Inside a robot arm the cable harness is tied down on either side of each joint it passes, so that only the free runs between the ties move. One design of holder has to serve nine places.

- Each seat is a pad, 28 × 13 mm, with two M4 screws or studs 16 mm apart. Heads and nuts are up to 8 mm across and need a driver from above.
- The bundle is 6 to 15 mm thick. In some places it runs parallel to the line through the screws, in others at right angles to the pad. Its middle lies about 15 mm above the pad.
- Cable ties up to 4.8 mm wide hold it.
- Pull on the bundle: 30 N in any direction.
- No edge may cut the cables. Oil mist gets in when covers are off.
- 2,700 a year.

Nine places with two cable directions call for one angle with two sets of slots. It is cut by laser from 1.5 mm DC01 and bent once, then tumbled to take the edges off and zinc plated.

The foot is 28 mm long, with 4.5 mm holes 16 mm apart. The upright stands 11 mm behind the screws, so heads and driver clear the bend, and the bundle lies on its far side. It is 21 mm high.

For a bundle along the bracket, the tie goes through a 7 × 3 mm window and over the top edge. For one that runs up the bracket, it goes through two 3 × 6 mm slots, 17 mm apart and 15 mm above the pad.

A 30 N pull in the worst direction, slanting off the pad, has a lever of 23.8 mm about the screws. It bends the foot across its holes, where 19 × 1.5 mm is left: 714 / 7.1 = 101 MPa, below the steel's yield. The free corners have a 3 mm radius.

CAD program (CadQuery, mm):

```python
"""Cable bracket. An angle for cable ties; its screws lie on x, its upright on -y."""

import cadquery as cq

CLEARANCE = {3: 3.4, 4: 4.5, 5: 5.5, 6: 6.6, 8: 9, 10: 11, 12: 13.5}
BRACKET_HOLES = [(-8, 0), (8, 0)]
BRACKET_TOE = 7
TIE_HIGH = 15
TIE_SLOTS = [((3, 6), (side * 8.5, TIE_HIGH)) for side in (-1, 1)]  # for a bundle that runs up the upright
BRACKET = (1.5, (-14, 14), 11, 21, [((7, 3), (0, 9)), *TIE_SLOTS])

t, (start, end), back, high, windows = BRACKET
bracket = (
    cq.Workplane("YZ", origin=(start, 0, 0))
    .polyline([
        (-back, 0),
        (BRACKET_TOE, 0),
        (BRACKET_TOE, t),
        (t - back, t),
        (t - back, high),
        (-back, high),
    ])
    .close()
    .extrude(end - start)
    .edges("<Y and <Z").fillet(2 * t)
    .edges(cq.selectors.NearestToPointSelector((0, t - back, t))).fillet(t)
    .edges("(|Y and >Z) or (|Z and >Y)").fillet(3)
)

bracket = bracket.cut(
    cq.Workplane("XY").pushPoints(BRACKET_HOLES).circle(CLEARANCE[4] / 2).extrude(t)
)
for size, at in windows:
    window = (
        cq.Workplane("XZ", origin=(0, t - back, 0))
        .center(*at)
        .rect(*size)
        .extrude(t)
        .edges("|Y").fillet(0.5)
    )
    bracket = bracket.cut(window)

result = bracket
```
